- Joins a gripper's hand to its base, closes the base and holds the supply socket. 100 a year.
- Datum: arm's mounting face y = 0, flange axis x = z = 0; mm.
- Base: open box, R55 with R110 scallops to a 72 waist. Rim at y = 14, with a lip 1.3 thick and 1.8 high, set in 1.7. M3 screws at (x, z) = (45, 15), (-47, -5), (±32, -29), in steel sleeves of 4.5 body and 7 flange. A notch on the socket's axis, 18.5 wide, runs outward from 45.75 off the flange axis; its floor is at y = 2.15.
- Palm: round seam, Ø72.6 at y = 33; recess R34.95; screw bosses at y = 34.8, at (±24.5, ±16).
- Drive frame: feet clamp against this part at y = 29.6, same four places; their steel sleeves, 4.5 in body, run on through it into the palm. The drive reaches R33.1, but for its motor's end: axis along x at y = 15, z = 0, a Ø7 rear bearing to x = -33.1, and two terminals to x = -37.1 at z = ±7.2, up to y = 16.
- Cover: two 2.2 tapping screws at (-33, 19), (33, -19), seats at y = 11.
- Socket: M10 barrel, 12 hexagon, axis at y = 10, toward -x and turned 12° toward +z; it must leave with the hand.
- Load: 100 N across the axis at y = 100. Dry room, 40 °C.

One piece does three jobs: lid, tube and socket holder. At 100 a year I print it in PETG, standing on its palm end, and ream the sleeve holes in one jig.

But for its motor's end, the drive reaches R33.1, so the bore is R33.4; two reliefs at the lid clear that end. The tube is 35.6 mm in radius at its waist, which leaves a 2.2 mm wall. The knock gives 100 × 83 = 8,300 N mm there, over 7,980 mm³, about 1 MPa across the layers. A 3.5 mm fillet eases the foot into the lid.

The lid is 5 mm thick and grooved over the base's lip. Each sleeve clamps 3 mm of it. Four lugs, 5.2 mm thick, fill the gap between frame feet and palm bosses. The frame's 4.5 mm sleeves pass 4.53 mm holes in the lugs and centre the tube in the palm. A 1.3 mm lip only covers the seam, with 0.25 mm play a side.

The socket hangs in an 18 mm wide pod under the lid, so its leads stay with the hand. A closed hole through a 3 mm panel takes the barrel, and a hexagon pocket stops it turning. Two 5.6 mm bosses carry the cover.

The model, in CadQuery:

```python
"""Neck."""

from math import atan2, cos, degrees, pi, sqrt
import cadquery as cq

LEAD_IN, BREAK = 0.4, 0.3  # chamfers at the mouths of bores; on small holes and the ends of pins
SLIP = 0.25  # play a side between printed faces
PRESS = 0.03  # reamed seats in plastic are so much smaller than what they hold
M3_SLEEVE = (3.2, 4.5, 7, 0.8)
SLEEVE_PLAY = 0.03
BASE_R, BASE_T, BASE_SEAM = 55, 19, 14
WAIST, SCALLOP_R, CORNER_R = 36, 110, 8
FRONT_EDGE, BACK_EDGE = 5, 3
BASE_WALL = 3
LIP_T, LIP_H = 1.3, 1.8  # rebate of the seams
LID_UNDER = BASE_SEAM + 2.3
LID_SCREWS = [(45, 15), (-47, -5), (-32, -29), (32, -29)]  # a 10 mm bit holder passes the palm; the second makes way for the socket
LID_CLAMP = 3
BOSS_R = 4
COVER_Y, COVER_R, COVER_T = 9.8, 36, 1.2
TROUGH_R = 12.8
TROUGH_FROM = -40.5
COVER_SCREWS, COVER_BOSS_R, COVER_SCREW_L = [(-33, 19), (33, -19)], 2.8, 6.5
TAPPING_PILOT = 1.75
PORT_Y, PORT_ANGLE = 10, 12
PORT_FACE = 55
PORT_PANEL = 3
PORT_THREAD = 10
PORT_HEX = 12
POD_Y, POD_W, POD_FROM = 2.4, 18, 46  # it hangs from the lid into a notch of the base, so that no lead joins the two
NUT_FOOT = 13
NECK_R = 36.3
NECK_WAIST = 35.6
NECK_SEAM = 33
NECK_BORE = 33.4
NECK_FILLET = 3.5
HUB_SCREWS = [(x, z) for x in (-24.5, 24.5) for z in (-16, 16)]
HUB_FACE = NECK_SEAM + LIP_H  # where the neck's lugs meet the hub's bosses
NECK_LUG_T = 5.2
MOTOR_Y = 15
FOOT_END = HUB_FACE - NECK_LUG_T


def across(y):
    """The plane square to the flange axis at y, with x and z as its axes. Its normal points to the flange."""
    return cq.Workplane("XZ", origin=(0, y, 0))


def radial(x, z):
    """In a sketch square to the flange axis: x points away from that axis."""
    return cq.Location((x, z, 0), (0, 0, 1), degrees(atan2(z, x)))


def port(r):
    """On the socket's axis, r from the flange axis, z outward."""
    turned = cq.Location((0, PORT_Y, 0), (0, 1, 0), PORT_ANGLE - 90)
    return cq.Workplane(cq.Plane(turned * cq.Location((0, 0, r))))


def base_block(y, height, inset=0):
    """The base's outline, raised from y."""
    r, scallop_r, scallop_at = BASE_R - inset, SCALLOP_R + inset, WAIST + SCALLOP_R
    corner_z = (r**2 - scallop_r**2 + scallop_at**2) / (2 * scallop_at)
    corner_x = sqrt(r**2 - corner_z**2)
    return (
        across(y)
        .moveTo(corner_x, corner_z)
        .threePointArc((0, WAIST - inset), (-corner_x, corner_z))
        .threePointArc((-r, 0), (-corner_x, -corner_z))
        .threePointArc((0, inset - WAIST), (corner_x, -corner_z))
        .threePointArc((r, 0), (corner_x, corner_z))
        .close()
        .extrude(-height)
        .edges("|Y")
        .fillet(CORNER_R - inset)
    )


def base_skin():
    return (
        base_block(0, BASE_T)
        .faces("<Y").edges().fillet(FRONT_EDGE)
        .faces(">Y").edges().fillet(BACK_EDGE)
    )


lip_r = NECK_BORE + LIP_T
lid = (
    base_block(BASE_SEAM, BASE_T - BASE_SEAM)
    .faces(">Y").edges().fillet(BACK_EDGE)
    .faces("<Y").edges().chamfer(0.25)
)

# The neck's flank is an arc that starts upright at the waist
flare, rise = NECK_R - NECK_WAIST, NECK_SEAM - 0.25 - LID_UNDER - 1
tube = (
    cq.Workplane("XY")
    .moveTo(NECK_WAIST, LID_UNDER + 1)
    .radiusArc((NECK_R, NECK_SEAM - 0.25), (flare**2 + rise**2) / (2 * flare))
    .lineTo(NECK_R - 0.25, NECK_SEAM)
    .lineTo(lip_r, NECK_SEAM)
    .lineTo(lip_r, HUB_FACE - LEAD_IN)
    .lineTo(lip_r - LEAD_IN, HUB_FACE)
    .lineTo(0, HUB_FACE)
    .lineTo(0, LID_UNDER)
    .lineTo(NECK_WAIST - 1, LID_UNDER)
    .close()
    .revolve(360, (0, 0, 0), (0, 1, 0))
)

# the fillet at the neck's foot runs out at the waist
foot = (
    cq.Workplane("XY")
    .moveTo(NECK_WAIST - 1, BASE_T - 1)
    .lineTo(NECK_WAIST + NECK_FILLET, BASE_T - 1)
    .lineTo(NECK_WAIST + NECK_FILLET, BASE_T)
    .radiusArc((NECK_WAIST, BASE_T + NECK_FILLET), NECK_FILLET)
    .lineTo(NECK_WAIST - 1, BASE_T + NECK_FILLET)
    .close()
    .revolve(360, (0, 0, 0), (0, 1, 0))
    .intersect(base_block(BASE_SEAM, NECK_SEAM, BACK_EDGE))
)
neck = lid.union(tube).union(foot)

# The lid is solid but for a groove over the base's lip, and a relief over the motor's terminals
depth = LID_UNDER - BASE_SEAM
groove = base_block(BASE_SEAM, depth, BASE_WALL - LIP_T - SLIP).cut(
    base_block(BASE_SEAM, depth, BASE_WALL + SLIP)
)
relief = (
    across(BASE_SEAM)
    .rect(36, 2 * BASE_R)
    .extrude(-depth)
    .union(
        across(BASE_SEAM)
        .center(TROUGH_FROM + COVER_T + COVER_R / 2, 0)
        .rect(COVER_R, 2 * (TROUGH_R - COVER_T))
        .extrude(-depth)
    )
    .intersect(base_block(BASE_SEAM, depth, BASE_WALL))
)
neck = (
    neck.cut(groove)
    .cut(relief)
    .copyWorkplane(across(BASE_SEAM))
    .cskHole(2 * NECK_BORE, 2 * (NECK_BORE + LEAD_IN), 90, NECK_SEAM)
)
# clear of the motor's rear bearing
neck = neck.cut(cq.Workplane("YZ", origin=(0, MOTOR_Y, 0)).circle(4.2).extrude(-NECK_BORE - 0.5))

# The socket's pod: a flat seat for the nut, a closed hole, and a hexagon pocket against turning
pod = (
    port(POD_FROM)
    .center(0, (POD_Y + BASE_T) / 2 - PORT_Y)
    .rect(POD_W, BASE_T - POD_Y)
    .extrude(BASE_T)
    .intersect(base_skin())
    .union(port(PORT_FACE).circle(NUT_FOOT / 2 + BREAK).extrude(-PORT_PANEL))
)
# the pocket is also the socket's way in, under the lid
pocket = (
    port(PORT_FACE - PORT_PANEL)
    .polygon(6, (PORT_HEX + 0.3) / cos(pi / 6))
    .extrude(NECK_BORE - 2 - PORT_FACE + PORT_PANEL)
)
neck = (
    neck.union(pod)
    .cut(pocket)
    .cut(port(POD_FROM).circle((PORT_THREAD + 0.2) / 2).extrude(BASE_T))
)

# Bosses that locate the cover
bosses = (
    across(COVER_Y + COVER_T)
    .pushPoints(COVER_SCREWS)
    .circle(COVER_BOSS_R)
    .extrude(COVER_Y + COVER_T - LID_UNDER)
    .edges("%CIRCLE")
    .chamfer(BREAK)
)
neck = (
    neck.union(bosses)
    .copyWorkplane(across(COVER_Y + COVER_T))
    .pushPoints(COVER_SCREWS)
    .cskHole(TAPPING_PILOT, TAPPING_PILOT + 2 * BREAK, 90, COVER_SCREW_L - COVER_T + 0.8)
)

# Lugs, clamped between the drive frame and the hub
lugs = (
    across(HUB_FACE)
    .pushPoints([radial(x, z) * cq.Location((2, 0, 0)) for x, z in HUB_SCREWS])
    .slot2D(4 + 2 * BOSS_R, 2 * BOSS_R)
    .extrude(NECK_LUG_T)
    .intersect(across(HUB_FACE).circle(NECK_BORE + LEAD_IN).extrude(NECK_LUG_T))
)
lug_bore = M3_SLEEVE[1] + SLEEVE_PLAY
neck = (
    neck.union(lugs)
    .copyWorkplane(across(FOOT_END))
    .pushPoints(HUB_SCREWS)
    .cskHole(lug_bore, lug_bore + 2 * BREAK, 90, NECK_LUG_T)
)

lid_bore = M3_SLEEVE[1] - PRESS
lid_seat = cq.Workplane("ZX", origin=(0, BASE_SEAM + LID_CLAMP, 0))
lid_points = [(z, x) for x, z in LID_SCREWS]
neck = (
    neck.copyWorkplane(lid_seat)
    .pushPoints(lid_points)
    .cskHole(lid_bore, lid_bore + 2 * BREAK, 90, LID_CLAMP)
    .cut(lid_seat.pushPoints(lid_points).circle(M3_SLEEVE[2] / 2 + SLIP).extrude(BASE_T))
)

result = neck
```
